Each wheel axle of an outdoor robot leaves the hull through a ball bearing in a round housing. This part closes the housing and holds the shaft seal. Datum: the bearing's outer face, z outward.

- The bearing is 52 mm across. Its pocket, also 52 mm, goes on to z = 5, where the housing's 114 mm face begins.
- Four M6 screws on a 100 mm circle pass through this part and the housing.
- The seal is a standard 30 × 47 × 7 mm one, running on a 30 mm sleeve.
- The hub turns close outside: its skirt, 61 mm inside and 66 mm outside, starts at z = 11, and its floor is at z = 17.
- Skidding turns push the bearing outward with up to 330 N.
- Mud, splashing rain and grit, to IP54; the seal must be replaceable.
- 600 a year.

Three jobs share one axis: stopping the bearing, centring the seal and keeping water out. Turning does them all in one piece of 6061 bar.

A 51.96 mm spigot enters the bearing's pocket and centres the part. It ends 0.1 mm short of the bearing, so the flange seats on the housing first and the ring is held with almost no play. The 330 N of side push goes through the 5 mm flange into four screws. An O-ring groove in the spigot leaves 1.55 mm for a 2 mm cord, a squeeze of 22%.

The seal sits in a 47 mm seat, 7 mm deep, against a shoulder with a 43 mm bore. Around it a 58 mm nose reaches to z = 15, inside the hub's skirt. That leaves 1.5 mm all round, 1 mm in front of the skirt and 2 mm before the hub's floor, a crooked path that stops most mud before the seal's lip.

The part in CadQuery (millimetres):

```python
"""Seal carrier. Its z = 0 is the spigot's end, 0.1 mm outward of the bearing's face; stations are distances from the middle of the robot."""

import math
import cadquery as cq


def sin(angle):
    return math.sin(math.radians(angle))


def cos(angle):
    return math.cos(math.radians(angle))


O_GROOVE = (2.65, 1.55)
O_GROOVE_AT = 1.1
LEAD_IN = 0.5
OUTER_BEARING = (25, 52, 15)
OUTER_BEARING_X = 150
SLEEVE_X = OUTER_BEARING_X + OUTER_BEARING[2]
END_PLAY = 0.1
OUTER_FLANGE = 114
OUTER_PCD = 100
OUTER_HOLE = 7
OUTER_BOLT_START = 70
CARRIER_X, CARRIER_T, CARRIER_NOSE_D, CARRIER_NOSE_X, CARRIER_BORE = 170, 5, 58, 180, 43
CARRIER_BACK_X = SLEEVE_X + END_PLAY
SEAL = (30, 47, 7)  # DIN 3760
SPIGOT_PLAY = 0.04


def ring(pcd, count, start=0):
    """Centres of holes on a bolt circle."""
    return [(pcd / 2 * cos(start + 360 * k / count), pcd / 2 * sin(start + 360 * k / count)) for k in range(count)]


def chamfered(points):
    """A turned outline of (r, z); a third number breaks that corner."""
    out = []
    for k, (r, z, *size) in enumerate(points):
        for other in (points[k - 1], points[(k + 1) % len(points)]) if size else ():
            share = size[0] / math.dist((r, z), other[:2])
            out.append((r + (other[0] - r) * share, z + (other[1] - z) * share))
        out += [] if size else [(r, z)]
    return out


def turned(points):
    """The outline revolved about the z axis."""
    return cq.Workplane("XZ").polyline(chamfered(points)).close().revolve(360, (0, 0, 0), (0, 1, 0))


def holes(d, centres, depth=30):
    """Cutters for plain holes, upward from z = 0."""
    return cq.Workplane("XY").pushPoints(centres).circle(d / 2).extrude(depth)


OUTER_HOLES = ring(OUTER_PCD, 4, OUTER_BOLT_START)


def from_station(x, points):
    """A turned outline given at stations of the axle line, with its own origin at station x."""
    return [(r, z - x, *size) for r, z, *size in points]


def ring_groove(bore):
    """The O-ring's groove in a spigot that starts at z = 0 and enters this bore."""
    floor, far = bore / 2 - O_GROOVE[1], O_GROOVE_AT + O_GROOVE[0]
    return turned([(floor, O_GROOVE_AT), (bore / 2, O_GROOVE_AT), (bore / 2, far), (floor, far)])


SEAL_X = CARRIER_NOSE_X - SEAL[2]
CARRIER_SECTION = from_station(CARRIER_BACK_X, [
    (CARRIER_BORE / 2, CARRIER_BACK_X), ((OUTER_BEARING[1] - SPIGOT_PLAY) / 2, CARRIER_BACK_X, LEAD_IN), ((OUTER_BEARING[1] - SPIGOT_PLAY) / 2, CARRIER_X),
    (OUTER_FLANGE / 2, CARRIER_X), (OUTER_FLANGE / 2, CARRIER_X + CARRIER_T, LEAD_IN), (CARRIER_NOSE_D / 2, CARRIER_X + CARRIER_T), (CARRIER_NOSE_D / 2, CARRIER_NOSE_X, LEAD_IN),
    (SEAL[1] / 2, CARRIER_NOSE_X, 0.8), (SEAL[1] / 2, SEAL_X), (CARRIER_BORE / 2, SEAL_X)])

carrier = (
    turned(CARRIER_SECTION)
    .cut(ring_groove(OUTER_BEARING[1]))
    .cut(holes(OUTER_HOLE, OUTER_HOLES))
)

result = carrier
```
